The lid of a drone's 4.4 kg battery is also what crews lift it by, with gloves and a jerk of up to 130 N. 100 a year, in light rain. x and y from the middle, tail toward +y, z from the ground.

- Case: 174 x 198 mm outside, 2 mm walls, open at z 579. The cells in it reach z 568. The lid is bedded on it in sealant, all round and about the latch's channel. M3 screws come through its sides at y −45, 21 and 87, z 569.
- Latch bolt: 22 wide, 13 high, centred on z 578, slides 7 mm along y behind a 5.5 mm spring that seats at y 60. Its 15 mm nose leaves through the case's rear wall. Its thumb piece, 12 wide, rises at y 87 to 97 to z 602.
- Charge gauge, 18 x 33 x 4 mm, at (67, −38), read from above; vent membrane, 9 mm, at (−32, 92).
- A bulkhead behind the case, at y 102 to 108, tops out at z 588.5. Covers under the lid's edge, out to x ±100, reach z 584 ahead of y −70 and z 582 behind y 101; a rain lip at y 108 to 110 rises to z 586. Room ends at y −102 and 117, and z 625.

The handle decides the shape. To keep it low, I sink a dish 62 mm wide under it, which gives gloved fingers 32 mm at the middle. The outer fingers, 33 mm to either side, set the grip's height, z 624. With a grip 9 mm lower, they would have only 13 mm under it and a way in beside it of 19 mm, where a gloved finger needs about 20. At this height both are about 22 mm. The grip is 24 mm wide and 7 mm thick at its middle. Over a 100 mm span, 130 N bends it with at most 3.25 N m, roughly 20 MPa, under half of what PA12 bears.

Six lugs reach down inside the case and take threaded inserts for its side screws, about 22 N each.

Rain gets in at the thumb slot, so the bolt runs in a channel closed to the cells, whose floor leads out through the case's rear wall. The channel stops 0.3 mm short of that wall, and sealant must fill the gap. The roof overhangs the bulkhead behind, except at the thumb slot, which runs on 12.6 mm wide to the lid's rear edge so that the bolt can slide in; rain that falls through behind the case stays outside the pack. The gauge lies in a pocket with a hole for its lead, and its edge must be sealed too, or rain runs in there. A 5 mm hole above the membrane lets the pack breathe.

Without a drain the dish would hold some 75 ml of rain, which could spill into the battery bay when the pack is lifted. So a 5 mm drain with 2 mm walls leads from the dish's floor at y 10 out through the lid's side, falling 3 mm on the way. It ends in a spout at x 100, so that it drips clear of the bay's side frame below, which reaches out to x 97.5.

Handle, dish, channel and 2 mm walls in one piece suit laser sintering; at 100 a year a mould with slides doesn't.

CAD program (FreeCAD, mm):

```python
"""Battery lid."""

import math
import FreeCAD as App
import Part
from FreeCAD import Vector

SPRING_HOLE = 6
WALL = 2
SKIN_X = 100
CASE_X = 87
CASE_Y = 99
CASE_TOP = 579
CASE_SCREW_Y, CASE_SCREW_Z, CASE_LUG = (-45, 21, 87), 569, 6.5
LID, LID_SKIRT, LID_BEVEL = [(-101.5, 606, 605), (116, 601, 598.5)], 96, 15
HANDLE_W, HANDLE_TOP, HANDLE_UNDER = 24, [(-68, 603), (-48, 619), (0, 624), (50, 619), (80, 600)], [(-44, 611), (5, 617), (56, 609)]
DISH_W, DISH = 62, [(-46, 607), (10, 585), (66, 604)]
DRAIN_D, DRAIN = 5, [(28, 10, 587), (100, 10, 584)]  # bore, and the ends of its axis: in the dish's floor and at the spout
GAUGE_AT, GAUGE, GAUGE_Z, PACK_VENT, VENT_D, VENT_PATCH = (67, -38), (18, 33, 4), 600.3, (-32, 92), 5, (9, 0.3)
RECESS, RECESS_Y, RECESS_Z = 36, 80, 597
BOLT_Z = 578
BOLT_H = 13
BOLT_W = 22
BOLT_NOSE_W = 15
BOLT_Y = 72
BOLT_TRAVEL = 7
THUMB_W = 12
THUMB_Y = 87
BOLT_SEAT_Y = 60
CHANNEL_WALL = 2.5
PRINT_PLAY = 0.3
INSERT_D = 4
SIDES = (1, -1)


def span(xs, ys, zs):
    (x0, x1), (y0, y1), (z0, z1) = sorted(xs), sorted(ys), sorted(zs)
    return Part.makeBox(x1 - x0, y1 - y0, z1 - z0, Vector(x0, y0, z0))


def rod(at, way, d, length):
    return Part.makeCylinder(d / 2, length, Vector(at), Vector(way))


def outline(points):
    return Part.makePolygon([Vector(p) for p in points + points[:1]])


def both_sides(y, half):
    """A section across the lid at y, from the (x, z) points of its left half."""
    return outline([(x, y, z) for x, z in half] + [(-x, y, z) for x, z in reversed(half)])


def ruled(wires):
    return Part.makeLoft(wires, True, True)


def side(points):
    """The (y, z) points on the lid's middle plane."""
    return [Vector(0, y, z) for y, z in points]


def across(edges, half):
    """A profile on the lid's middle plane, its edges end to end, extruded by half to each side."""
    face = Part.Face(Part.Wire(edges))
    return face.translated(Vector(-half, 0, 0)).extrude(Vector(2 * half, 0, 0))


CHANNEL_Z = BOLT_Z - BOLT_H / 2 - CHANNEL_WALL


def section(y, ridge, edge, wall=0):
    low = edge - LID_BEVEL
    return both_sides(y, [(48, ridge - wall), (92 - wall / 2, edge - wall), (SKIN_X - wall * 1.15, low), (SKIN_X - wall * 1.15, low - 1 - wall)])


skirt_y, half_bolt, room_x, room_y = CASE_Y + 2, BOLT_W / 2 + PRINT_PLAY, CASE_X - WALL, CASE_Y - WALL

# what stays solid under the skin
under = side([(y + math.copysign(3, y - 10) * (k != 1), z - WALL * (k == 1)) for k, (y, z) in enumerate(DISH)])
solid_parts = across([Part.Arc(*under).toShape(), Part.makeLine(under[2], under[0])], DISH_W / 2 + WALL)
solid_parts = solid_parts.fuse([
    span((-RECESS / 2 - WALL, RECESS / 2 + WALL), (RECESS_Y - WALL, 120), (RECESS_Z - WALL, 620)),
    span((GAUGE_AT[0] - GAUGE[0] / 2 - WALL, GAUGE_AT[0] + GAUGE[0] / 2 + WALL), (GAUGE_AT[1] - GAUGE[1] / 2 - WALL, GAUGE_AT[1] + GAUGE[1] / 2 + WALL), (GAUGE_Z - WALL, 620)),
    span((-HANDLE_W / 2, HANDLE_W / 2), (-skirt_y, DISH[0][0] + 6), (596, 620)),
    rod((*PACK_VENT, RECESS_Z), (0, 0, 1), VENT_PATCH[0] + 2, 10)])

room = ruled([section(*end, WALL) for end in LID])
room = room.fuse(span((-room_x, room_x), (-room_y, room_y), (CASE_TOP - 1, 590)))
room = room.cut([span((-110, 110), ys, (570, 620)) for ys in ((-110, -room_y), (room_y, skirt_y), (LID[1][0] - WALL, 120))])
room = room.cut([span((s * (LID_SKIRT - WALL), s * 110), (-110, skirt_y), (570, 620)) for s in SIDES])
room = room.cut(solid_parts)

lid = ruled([section(*end) for end in LID])
lid = lid.fuse(span((-LID_SKIRT, LID_SKIRT), (-skirt_y, skirt_y), (CASE_TOP, 590)))
lid = lid.cut(room)

# The dish's drain crosses the room in a tube of its own, and its spout drips clear of the bay's side frame
start, fall = Vector(DRAIN[0]), Vector(DRAIN[1]) - Vector(DRAIN[0])
lid = lid.fuse(rod(start, fall, DRAIN_D + 2 * WALL, fall.Length))
lid = lid.cut(rod(start, fall, DRAIN_D, fall.Length + 1))
dish = [Part.Arc(*side(DISH)).toShape()]
dish += Part.makePolygon(side([DISH[2], (DISH[2][0], 620), (DISH[0][0], 620), DISH[0]])).Edges
lid = lid.cut(across(dish, DISH_W / 2))

top = Part.BSplineCurve()
top.interpolate(side(HANDLE_TOP))
handle = [top.toShape()]
handle += Part.makePolygon(side([HANDLE_TOP[-1], (HANDLE_TOP[-1][0], 596), (HANDLE_UNDER[-1][0], 596), HANDLE_UNDER[-1]])).Edges
handle += [Part.Arc(*side(reversed(HANDLE_UNDER))).toShape()]
handle += Part.makePolygon(side([HANDLE_UNDER[0], (HANDLE_UNDER[0][0], 599), (HANDLE_TOP[0][0], 599), HANDLE_TOP[0]])).Edges
grip = across(handle, HANDLE_W / 2)
lid = lid.fuse(grip.makeChamfer(1.5, [e for e in grip.Edges if e.Length > 60]))
lid = lid.cut(span((-RECESS / 2, RECESS / 2), (RECESS_Y, 120), (RECESS_Z, 620)))

# The latch's channel is closed to the cells, and its floor runs out through the case's wall, so that rain from the thumb slot drains outside
lid = lid.fuse([
    span((-half_bolt - CHANNEL_WALL, half_bolt + CHANNEL_WALL), (BOLT_SEAT_Y - 3, room_y - PRINT_PLAY), (CHANNEL_Z, BOLT_Z + BOLT_H / 2 + CHANNEL_WALL)),
    span((-half_bolt - CHANNEL_WALL, half_bolt + CHANNEL_WALL), (room_y - 1, room_y + 1), (CASE_TOP, BOLT_Z + BOLT_H / 2 + CHANNEL_WALL)),
    span((-BOLT_NOSE_W / 2, BOLT_NOSE_W / 2), (room_y - 1, CASE_Y), (CHANNEL_Z, BOLT_Z)),
    span((-THUMB_W / 2 - 3, THUMB_W / 2 + 3), (BOLT_SEAT_Y, room_y + 1), (CASE_TOP + 1, RECESS_Z - 1))])
lid = lid.cut([
    span((-half_bolt, half_bolt), (BOLT_Y - BOLT_TRAVEL, 120), (BOLT_Z - BOLT_H / 2 - PRINT_PLAY, BOLT_Z + BOLT_H / 2 + PRINT_PLAY)),
    span((-THUMB_W / 2 - PRINT_PLAY, THUMB_W / 2 + PRINT_PLAY), (THUMB_Y - BOLT_TRAVEL - 0.5, 120), (CASE_TOP, 620)),
    rod((0, BOLT_SEAT_Y, BOLT_Z), (0, 1, 0), SPRING_HOLE, 10)])

gauge_x, gauge_y = GAUGE[0] + 0.4, GAUGE[1] + 0.4
lid = lid.cut(Part.makeBox(gauge_x, gauge_y, 10, Vector(GAUGE_AT[0] - gauge_x / 2, GAUGE_AT[1] - gauge_y / 2, GAUGE_Z)))
lid = lid.cut([rod((*GAUGE_AT, GAUGE_Z), (0, 0, -1), 6, 3), rod((*PACK_VENT, RECESS_Z), (0, 0, 1), VENT_D, 10)])

for s in SIDES:
    for y in CASE_SCREW_Y:  # lugs for the case's screws, from the roof down
        (front, _, high), (rear, _, low) = LID
        roof = high + (low - high) * (y - front) / (rear - front) - WALL / 2
        lid = lid.fuse([
            span((s * (room_x - CASE_LUG), s * (room_x - 0.1)), (y - 5, y + 5), (CASE_SCREW_Z - 5, roof)),
            span((s * (room_x - 1), s * (room_x + 2)), (y - 5, y + 5), (CASE_TOP, roof))])
        lid = lid.cut(rod((s * room_x, y, CASE_SCREW_Z), (-s, 0, 0), INSERT_D, 9))

result = lid.removeSplitter()
Part.show(result)
```
